Each wheel of a 110 kg outdoor robot needs a housing that holds its axle bearings outside the body; 1,200 are needed a year. Measured outward from the machined face of the body's side plate, two 25 x 52 x 15 mm bearings stand at 7 to 22 and 27 to 42 mm, and a 35 x 52 x 7 mm shaft seal at 43 to 50 mm; the wheel hub turns from 52 mm on. The plate has a 60 mm bore, of which the outer 2.8 mm is free, and four M6 screws on a 76 mm circle pass through it into a gearbox behind. When the robot turns on the spot, the tyre, 52.5 mm out and 160 mm in radius, brings 270 N of weight and 216 N sideways. Rain and dust must not pass the joint with the plate.

The side force governs: 216 N x 0.16 m plus 270 N x 0.0525 m is 49 N m on the flange. An 88 mm flange, 10 mm thick, spreads it. The same side force also pulls the housing off the plate, which makes 58 N m about the flange's rim, and the outer screws see only about 390 N each.

I turn the housing from 6061-T6 bar. The 60 mm pilot and both bearing seats come from one chucking, so the axle stands true to the plate. The pilot is 2.5 mm long and stays in its share of the bore.

The seats are 51.98 mm, a light press for the outer rings, with a 5 mm wide shoulder between them. The bore runs on at the same size to take the seal. The body is 63 mm across, which leaves 5.5 mm of wall and room for the screw heads, and ends at 50.5 mm, clear of the hub.

A face groove 2 mm wide and 1.15 mm deep holds a 1.5 mm O-ring inside the screw circle. It shuts the bore but not the four screw holes, which lie outside it: with the O-ring alone, rain could creep under the flange or the screw heads and along the screws into the body. So the housing is fitted with a thin coat of neutral-cure silicone sealant on the flange face from the groove to the rim, 65.5 to 88 mm across, and under the four heads. The screws are tightened while it is wet, so that the flange still seats on the plate; whenever the housing has been off, both faces are cleaned and coated anew. Anodising protects the outside.

The model, in CadQuery:

```python
"""Axle housing."""

from math import cos, radians, sin
import cadquery as cq

CLEAR = {3: 3.4, 4: 4.5, 5: 5.5, 6: 6.6, 8: 9}
SLIP = 0.03  # play of a spigot or hub, taken off the shaft
TIGHT = 0.02  # a bearing's seat in aluminium is so much smaller than its ring: N7
CORD, GROOVE = 1.5, (2, 1.15)  # O-rings, and the width and depth of their grooves


def circle_of(diameter, count, start=0):
    return [(diameter / 2 * cos(radians(start + 360 * k / count)), diameter / 2 * sin(radians(start + 360 * k / count))) for k in range(count)]


AXLE_BEARING = (25, 52, 15)
AXLE_BEARINGS_AT = (7, 27)
HOUSING_D, HOUSING_FLANGE_D, HOUSING_FLANGE, HOUSING_END = 63, 88, 10, 50.5
REDUCER_PILOT, HOUSING_SCREWS, HOUSING_O_RING = 60, circle_of(76, 4, 45), 62
PILOT_LENGTH = 2.5

grooved = True

bore, body, pilot = (AXLE_BEARING[1] - TIGHT) / 2, HOUSING_D / 2, (REDUCER_PILOT - SLIP) / 2
inner, outer = AXLE_BEARINGS_AT[0] + AXLE_BEARING[2], AXLE_BEARINGS_AT[1]

housing = (
    cq.Workplane("XZ")
    .polyline([
        (bore, -PILOT_LENGTH), (pilot, -PILOT_LENGTH), (pilot, 0),
        (HOUSING_FLANGE_D / 2, 0), (HOUSING_FLANGE_D / 2, HOUSING_FLANGE),
        (body, HOUSING_FLANGE), (body, HOUSING_END),
        (bore, HOUSING_END), (bore, outer), (bore - 3, outer), (bore - 3, inner), (bore, inner),
    ])
    .close()
    .revolve(360, (0, 0, 0), (0, 1, 0))
)
housing = (
    housing.edges("%CIRCLE")
    .filter(lambda e: abs(e.radius() - body) < 0.01 and abs(e.Center().z - HOUSING_FLANGE) < 0.01)
    .fillet(1)
)
housing = housing.faces("<Z").edges("%CIRCLE").chamfer(0.5)
housing = housing.faces(">Z").edges("%CIRCLE").chamfer(1)
housing = (
    housing.edges("%CIRCLE")
    .filter(lambda e: abs(e.radius() - HOUSING_FLANGE_D / 2) < 0.01)
    .chamfer(0.5)
)

if grooved:
    housing = housing.cut(
        cq.Workplane("XY")
        .circle((HOUSING_O_RING + CORD + GROOVE[0]) / 2)
        .circle((HOUSING_O_RING + CORD - GROOVE[0]) / 2)
        .extrude(GROOVE[1])
    )

# The screws lie outside the O-ring: fit with silicone sealant on the flange face from groove to rim, and under their heads
housing = housing.cut(
    cq.Workplane("XY").pushPoints(HOUSING_SCREWS).circle(CLEAR[6] / 2).extrude(HOUSING_FLANGE)
)

result = housing
```
